The shaft of a 2,000 rpm servo motor carries rotor, bearings and a sensor magnet. Positions are from the mounting face, forward positive.

- Output: 24 h6 from +5.5 to +30; key 8 x 7 x 20 centred at +17.5; M5 in the end.
- Lip seal for 25 mm, from -4.5 to +2.5, in grease.
- Fixed bearing, 25 mm bore, -8 to -20, with a 1.2 mm retaining ring ahead of it.
- Rotor core and end rings: 22 mm bore, -40 to -150, pushed on from the rear. The core's sheets have a tongue 3.9 mm wide that reaches in to 9.5 mm from the axis.
- Floating bearing, 17 mm bore, -164 to -176.
- A 6.03 mm stem, 8 mm long, is pressed into the tail.
- 400 N across at +17.5, 150 N along, 5.3 N m.
- Rotor air gap 0.5 mm.
- 1,000 a year.

Strength is easy here: 400 N gives 12.6 N m at the front bearing, and about 11 MPa in bending at the worst section. What matters is true seats and a hard seal track. I turn C45 bar, mill the keyways, induction harden the track to 50 HRC and grind the seats between centres in one holding. Reliefs of 1.3 mm at the shoulders give the grinding wheel its run-out.

A 30 mm collar from -20 to -40 is the stop for the front bearing on one side and the rotor on the other. Behind it the seats and the neck only get smaller, 22, 21.5 and 17 mm, so everything slides on from the tail. The seal track is 24.95 mm, just below the bearing's seat, so the bearing passes over it on the way.

The rotor's keyseat is 4 mm wide and runs out through the neck, which lets the tongues in. It faces the same way as the output keyway. The tail is bored 6 mm, for the stem's press fit.

CAD program (build123d, mm):

```python
"""Shaft. Origin in the plane of the mounting face; keyway and keyseat face +x."""

from math import radians, tan
from build123d import *

FLANGE_T = 9
HOUSING_L = 161
SHIELD_AT = -FLANGE_T - HOUSING_L
LEAD_IN = 0.5
PITCH = {3: 0.5, 4: 0.7, 5: 0.8, 12: 1.5, 16: 1.5}
SPIGOT_L = 6
FRONT_BEARING, REAR_BEARING = (25, 47, 12, 32), (17, 40, 12, 24.4)
FRONT_BEARING_AT = -8  # its outer face
KEEPER_AT = FRONT_BEARING_AT - FRONT_BEARING[2]
REAR_BEARING_AT = SHIELD_AT + SPIGOT_L
CIRCLIP_GROOVE_D = 23.9
CIRCLIP_GROOVE_W = 1.3
SHEET_T, SHEETS = 0.5, 200
STACK_L = SHEETS * SHEET_T
STACK_AT = -45
STACK_END_AT = STACK_AT - STACK_L
CORE_BORE_D = 22
KEYSEAT_W = 4
KEYSEAT_R = 9.2
BALANCE_T = 5
TIP_AT, OUTPUT_D, OUTPUT_L, TIP_CHAMFER = 30, 24, 24.5, 0.8
END_THREAD, CENTRE_D = 5, 5.8
END_TAP, END_DRILL = 12.5, 17
TAIL_CENTRE_D, TAIL_BORE_D, TAIL_REAM, TAIL_DRILL, REAM_STOCK = 8, 6, 9, 10, 0.2
KEY_W = 8
KEY_L = 20
KEY_DEPTH = 4
KEY_AT = 17.5
KEY_FIT = 0.03
SEAL_TRACK_D, JOURNAL_FIT, CORE_FIT = 24.95, 0.01, 0.04
COLLAR_D, NECK_D = 30, 21.5
RELIEF_W, RELIEF_DEPTH = 1.3, 0.25
COLLAR_AT = STACK_AT + BALANCE_T
NECK_AT = STACK_END_AT - BALANCE_T - 1
END_AT = REAR_BEARING_AT - REAR_BEARING[2] - LEAD_IN
DOWN = (Align.CENTER, Align.CENTER, Align.MAX)


def half_section(points):
    """A closed outline of (diameter, z), to revolve about z."""
    with BuildSketch(Plane.XZ) as section:
        with BuildLine():
            Polyline([(d / 2, z) for d, z in points], close=True)
        make_face()
    return section.sketch


def drilled_hole(d, depth):
    """From z = 0 downward, with the drill's point."""
    with BuildPart() as hole:
        revolve(half_section([(0, 0), (d, 0), (d, -depth), (0, -depth - d / 2 / tan(radians(59)))]), Axis.Z)
    return hole.part


def tapped_hole(d, tap, drill):
    with BuildPart() as hole:
        add(drilled_hole(d - PITCH[d], drill))
        Cylinder(d / 2, tap, align=DOWN)
    return hole.part


def centre_depth(d):
    """Of a 60 degree centre with that mouth."""
    return d / 2 / tan(radians(30))


def facing(z, way, points):
    """Places on the face at z that looks along +z (way 1) or -z (way -1)."""
    return [Location((x, y, z), (0 if way > 0 else 180, 0, 0)) for x, y in points]


def shaft_front():
    """(diameter, z) from the tip to the collar."""
    journal, step, groove = FRONT_BEARING[0] + JOURNAL_FIT, TIP_AT - OUTPUT_L, FRONT_BEARING_AT + CIRCLIP_GROOVE_W
    relief = FRONT_BEARING[0] - 2 * RELIEF_DEPTH
    return [(OUTPUT_D - 2 * TIP_CHAMFER, TIP_AT), (OUTPUT_D, TIP_AT - TIP_CHAMFER), (OUTPUT_D, step), (SEAL_TRACK_D, step - 2 * LEAD_IN),
            (SEAL_TRACK_D, groove), (CIRCLIP_GROOVE_D, groove), (CIRCLIP_GROOVE_D, FRONT_BEARING_AT), (journal, FRONT_BEARING_AT),
            (journal, KEEPER_AT + RELIEF_W), (relief, KEEPER_AT + RELIEF_W), (relief, KEEPER_AT), (COLLAR_D, KEEPER_AT)]


def shaft_rear():
    """(diameter, z) from the tail to the collar."""
    journal, seat = REAR_BEARING[0] + JOURNAL_FIT, CORE_BORE_D + CORE_FIT
    small, large = REAR_BEARING[0] - 2 * RELIEF_DEPTH, CORE_BORE_D - 2 * RELIEF_DEPTH
    return [(REAR_BEARING[0] - 2 * LEAD_IN, END_AT), (journal, END_AT + 2 * LEAD_IN),
            (journal, REAR_BEARING_AT - RELIEF_W), (small, REAR_BEARING_AT - RELIEF_W), (small, REAR_BEARING_AT),
            (NECK_D, REAR_BEARING_AT), (NECK_D, NECK_AT - 2 * LEAD_IN), (seat, NECK_AT),
            (seat, COLLAR_AT - RELIEF_W), (large, COLLAR_AT - RELIEF_W), (large, COLLAR_AT), (COLLAR_D, COLLAR_AT)]


with BuildPart() as shaft:
    revolve(half_section([(0, TIP_AT), *shaft_front(), *shaft_rear()[::-1], (0, END_AT)]), Axis.Z)
    with Locations((0, 0, TIP_AT)):
        add(tapped_hole(END_THREAD, END_TAP, END_DRILL), mode=Mode.SUBTRACT)
    with Locations(*facing(END_AT, -1, [(0, 0)])):
        add(drilled_hole(TAIL_BORE_D - REAM_STOCK, TAIL_DRILL), mode=Mode.SUBTRACT)
        Cylinder(TAIL_BORE_D / 2, TAIL_REAM, align=DOWN, mode=Mode.SUBTRACT)
    for z, way, d in ((TIP_AT, 1, CENTRE_D), (END_AT, -1, TAIL_CENTRE_D)):
        revolve(half_section([(0, z), (d, z), (0, z - way * centre_depth(d))]), Axis.Z, mode=Mode.SUBTRACT)
    with BuildSketch(Plane.YZ.offset(OUTPUT_D / 2 - KEY_DEPTH)):
        with Locations((0, KEY_AT)):
            SlotOverall(KEY_L, KEY_W - KEY_FIT, rotation=90)
    with BuildSketch(Plane.YZ.offset(KEYSEAT_R)):
        with Locations((0, (STACK_AT + REAR_BEARING_AT) / 2)):
            SlotCenterToCenter(STACK_AT - REAR_BEARING_AT, KEYSEAT_W, rotation=90)
    extrude(amount=OUTPUT_D / 2, mode=Mode.SUBTRACT)

result = shaft.part
```
